Design one blade of a two-blade folding propeller that turns anticlockwise seen from above. It lifts a survey drone, in rain and from -10 to 40 °C.

The blade swings on a 5.95 mm sleeve whose axis is 23 mm from the rotor's. Its root lies between two washers, 14 mm across and 6 mm apart. The hub's nearest wall is 11 mm from the pivot. The next rotor's axis is 597 mm away, and tips must pass with at least 10 mm to spare.

In hover with full load each blade lifts 15 N; size it for 65 N at 5,600 rpm. The pitch should be about 220 mm a turn. Yearly need: 600, all to match closely in shape.

A twisted aerofoil repeated 600 times a year repays a mould, which also keeps the blades alike. PA6-GF30 gives stiffness at low mass.

The tip lies 269 mm from the pivot, 292 mm from the rotor's axis, which leaves about 13 mm to the neighbour. The chord is widest, 52 mm, 84 mm from the pivot. There the section stands at 18°; at 190 mm it has dropped to 9.5°, which keeps the pitch near 220 mm. Thickness falls from 5.4 mm near the root to 1.3 at the tip, with a blunt 0.9 mm trailing edge that the melt can fill.

The root is 6 mm thick and 17 mm wide with a 6.15 mm hole, and tapers into the aerofoil. The taper's end, 30 mm from the pivot, is 7 mm wide, so that it lies inside the aerofoil. An end 13 mm wide would leave a sharp step on the upper face toward the trailing edge, up to 0.8 mm high, in the region that lift bends hardest. A blade of about 35 g pulls 1.6 kN at top speed: 25 MPa across the hole. Lift is harder on it. At 65 N it bends the root region to over 100 MPa before centrifugal relief, so that peak needs a spin test.

The model, in CadQuery:

```python
"""Anticlockwise blade."""

import math
import cadquery as cq

ROOT_W = 17
ROOT_T = 6
NECK_L = 13
SLEEVE_D = 6
NECK_RUN_OUT = (30, 7, 2.4)  # the root tapers into the aerofoil and ends inside it: to, width, thickness
BLADE_ROWS = [(8, 7.8, 0, -7.8, 0, 5.4, 3), (18, 8.6, 0.3, -8.6, -0.5, 5.5, 2.8), (30, 11.5, 1.5, -11.5, -2.6, 5.4, 1.8),
              (46, 17, 3.4, -16.5, -6.6, 4.8, 1.1), (64, 22, 4.6, -22, -10, 4.2, 0.9), (84, 24, 5, -25.5, -11.2, 4, 0.9),
              (110, 22.5, 4.6, -23.5, -8.2, 3.7, 0.9), (150, 19, 3.8, -20.5, -4.6, 3.2, 0.9), (190, 15.5, 3, -18, -2.6, 2.7, 0.9),
              (225, 12.5, 2.4, -16, -1.7, 2.2, 0.9), (247, 9, 1.6, -14.5, -1.5, 1.9, 0.9), (260, 3.5, 0.6, -13.5, -1.6, 1.6, 0.9),
              (269, -3, -0.6, -12.5, -1.8, 1.3, 0.9)]
CAMBER = 0.03


def blade_section(row, hand):
    """A cambered aerofoil with a round nose and a blunt trailing edge."""
    x, nose_y, nose_z, tail_y, tail_z, thick, blunt = row
    camber = CAMBER * (nose_y - tail_y) * min(1, (x - BLADE_ROWS[0][0]) / 50)

    def point(angle):
        t = (1 - math.cos(angle)) / 2
        half = (thick - 0.55 * blunt) / 2 * 2.6 * math.sqrt(t) * (1 - t) + blunt / 2 * math.sqrt(t)
        return cq.Vector(
            x,
            hand * (nose_y + (tail_y - nose_y) * t),
            nose_z + (tail_z - nose_z) * t + 4 * camber * t * (1 - t) + math.copysign(half, angle),
        )

    steps = (-1, -0.72, -0.52, -0.34, -0.16, 0, 0.16, 0.34, 0.52, 0.72, 1)
    points = [point(math.pi * step) for step in steps]
    skin = cq.Edge.makeSpline(points, parameters=[1 + math.sin(math.pi * step / 2) for step in steps])
    return cq.Wire.assembleEdges([skin, cq.Edge.makeLine(points[-1], points[0])])


hand = 1

root = (
    cq.Workplane("XY")
    .moveTo(0, -ROOT_W / 2)
    .lineTo(NECK_L, -ROOT_W / 2)
    .lineTo(NECK_L, ROOT_W / 2)
    .lineTo(0, ROOT_W / 2)
    .threePointArc((-ROOT_W / 2, 0), (0, -ROOT_W / 2))
    .close()
    .moveTo(0, 0)
    .circle(SLEEVE_D / 2 + 0.075)
    .extrude(ROOT_T / 2, both=True)
)

run_out_x, run_out_w, run_out_t = NECK_RUN_OUT
neck = (
    cq.Workplane("YZ", origin=(NECK_L, 0, 0))
    .rect(ROOT_W, ROOT_T)
    .workplane(offset=run_out_x - NECK_L)
    .rect(run_out_w, run_out_t)
    .loft()
)

blade = cq.Solid.makeLoft([blade_section(row, hand) for row in BLADE_ROWS])

result = root.union(neck).union(cq.Workplane(obj=blade))
```
